A turning column passes through the roof of a fixed splash cover. This part keeps coolant and chips that lie on the roof from running in at the hole.

- Datum: the column's axis, and the roof's upper face.
- Roof: 2 mm steel sheet with a 128 mm hole.
- Hub: 120 mm across, turning inside the hole.
- Column foot: 138 mm across, its underside 1 mm above the roof. In that underside is a groove from 120 to 132 mm diameter, 5 mm deep.
- The column turns either way, at up to 45 degrees a second. Nothing may rub.
- The cover is lowered over the hub before the column is fitted from above.
- No load but splash.
- Quantity: 200 a year.

A lip seal would rub, so I use the groove as a labyrinth: a plain ring stands up from the roof into it. Liquid on the roof then has to climb 4.5 mm before it can reach the hub.

The ring is 128 mm outside, to fit the roof's hole, and 124 inside. That puts its 2 mm wall in the middle of the 6 mm groove, with 2 mm free on each side for a ring that is not quite round and a cover that sits a little off centre. The groove's roof is 6 mm above the sheet, so 1.5 mm stay free over the ring's edge.

Its height is 6.5 mm: 4.5 above the roof, and 2 through the sheet, so that it ends flush below and can be welded all round.

It is a strip of DC01, laser-cut, rolled and butt-welded. A ring turned from solid would waste nearly all its metal.

CAD program (build123d, mm):

```python
"""Cover collar. z = 0 is its lower edge, flush with the roof's underside and 2 mm below the roof's upper face."""

from build123d import *

HUB_TOP_D = 120
LABYRINTH_W = 6
SHEET = 2
UPSTAND_R, UPSTAND_H = (HUB_TOP_D + LABYRINTH_W - SHEET) / 2, 4.5  # the collar keeps what lies on the cover from the hub
UP = (Align.CENTER, Align.CENTER, Align.MIN)


def rims(builder, *diameters):
    """The circular edges of these diameters."""
    return [e for e in builder.edges().filter_by(GeomType.CIRCLE) if any(abs(2 * e.radius - d) < 0.001 for d in diameters)]


inner = 2 * UPSTAND_R
outer = 2 * (UPSTAND_R + SHEET)
length = SHEET + UPSTAND_H
edge = 0

with BuildPart() as sleeve:
    Cylinder(outer / 2, length, align=UP)
    Cylinder(inner / 2, length, align=UP, mode=Mode.SUBTRACT)
    if edge:
        chamfer(rims(sleeve, inner, outer), edge)

result = sleeve.part
```
